Each suspension arm of the robot pushes up through a coil spring and needs something fixed to push against. Your part bridges two frame plates, 4 mm thick with inner faces 32 mm apart. Each has a slot 20.6 long and 6.6 high at the same height.

The spring is 30 mm across, of 4.5 mm wire, and centred between the plates. Inside it a rubber buffer, 18 mm across, hangs from your part by an M6 stud 8 mm long. At full travel the spring pushes with 46 x 19 = 870 N and the buffer with 180 x 9 = 1620 N, about 2.5 kN together. The place is wet and dirty. The frame is closed by bolting the second plate on. Make it for 60 pieces a year.

Since the frame closes over it, the seat can be trapped by tabs and needs no screws of its own. It is one flat piece of 6 mm mild steel, laser-cut, tapped and zinc-plated.

The body is 32 x 31.6, so the whole spring end rests on it and it drops between the plates with 0.4 mm to spare. A tab 20 wide on each side reaches into the slots. Over the tabs it measures 39, which is 0.5 short of each plate's outer face.

An M6 thread in the middle holds the buffer, which also keeps the spring centred. That hole is the weak section. The buffer's and the spring's loads bend it with about 15 N m. The remaining 26 mm of width has a modulus of 26 x 6² / 6 = 156 mm³, which gives 96 MPa, well under the steel's 235.

The part in build123d (millimetres):

```python
"""Spring seat."""

from functools import cache
from build123d import *

FRAME_GAP = 32
FRAME_T = 4
FRAME_HALF = FRAME_GAP / 2 + FRAME_T
COAT_PLAY = 0.4
TAB_W = 20
TAB_T = 6
SPRING_D = 30


def tabbed_plate(length, tab):
    """Lies between the frame plates, with a tab in each."""
    with BuildSketch() as plate:
        Rectangle(length, FRAME_GAP - COAT_PLAY)
        RectangleRounded(tab, 2 * FRAME_HALF - 1, 1)
    return plate.sketch


@cache
def make_spring_seat():
    with BuildPart() as seat:
        extrude(tabbed_plate(SPRING_D + 2, TAB_W), TAB_T)
        Hole(3)
    return seat.part


result = make_spring_seat()
```
